This is the front cross member of a tracked undercarriage. It ties two side beams together and carries the front of the machine's body.

The side beams' facing sides are 540 mm apart and 60 mm high, and the member joins them at the same centre height. From its middle, the body's feet stand on its top at 125 mm to either side. They are angles, 8 mm thick and 50 wide, that also reach down its side. Each takes an M12 bolt that runs fore and aft, 30 mm below the top. On rough ground the whole body, 4.9 kN, can rest on these two feet. The side beams' centrelines are 165 mm outboard of the feet.

It lives in mud and rain. We need 300 a year.

Each foot brings 2.45 kN at 165 mm from a side beam, so the member sees 405 N m. A 60 × 40 × 5 tube in S355 has a section modulus of about 12.7 cm³, which gives 32 MPa. It matches the side beams' height, and its flat top is the seat. Making it is a square saw cut at 540 mm and some drilling in a jig.

The bolts need two 13.5 mm holes through both side walls, 250 mm apart. At 30 mm below the top they are at half height, where upright bending is least, so they cost almost no strength. Holes in the top would cut the wall that works hardest. The bolt holes' mouths are chamfered 0.5 mm.

Both ends are closed by welding, so a 6 mm hole underneath, at mid-length, lets out water that enters by the bolt holes.

The model, in build123d:

```python
"""Crossbeam. The body's feet stand on its top, and are bolted through both side walls at half height."""

from build123d import *

GAUGE = 580
LEFT, RIGHT = SIDES = (-1, 1)
LEAD_IN = 1
TUBE_W, TUBE_H, TUBE_WALL, TUBE_R = 40, 60, 5, 6  # precision tube, EN 10305-5
CROSS_L = GAUGE - TUBE_W
VENT_D = 6
BODY_HOLE, BODY_SPAN = 13.5, 250  # ISO 273 for the body's M12 bolts, two across each crossbeam
BODY_HOLE_X = [(CROSS_L + side * BODY_SPAN) / 2 for side in SIDES]


def beam(length, vent_x):
    """Rectangular hollow section along x from 0."""
    with BuildPart() as part:
        with BuildSketch(Plane.YZ):
            RectangleRounded(TUBE_W, TUBE_H, TUBE_R)
            RectangleRounded(TUBE_W - 2 * TUBE_WALL, TUBE_H - 2 * TUBE_WALL, TUBE_R - TUBE_WALL, mode=Mode.SUBTRACT)
        extrude(amount=length)
        with Locations((vent_x, 0, -TUBE_H / 2)):
            Cylinder(VENT_D / 2, 3 * TUBE_WALL, mode=Mode.SUBTRACT)  # vent and drain
    return part.part


with BuildPart() as part:
    add(beam(CROSS_L, CROSS_L / 2))
    with Locations(*[Plane((x, side * TUBE_W / 2, 0), z_dir=(0, side, 0)) for x in BODY_HOLE_X for side in SIDES]):
        CounterSinkHole(BODY_HOLE / 2, (BODY_HOLE + LEAD_IN) / 2, counter_sink_angle=90)

result = part.part
```
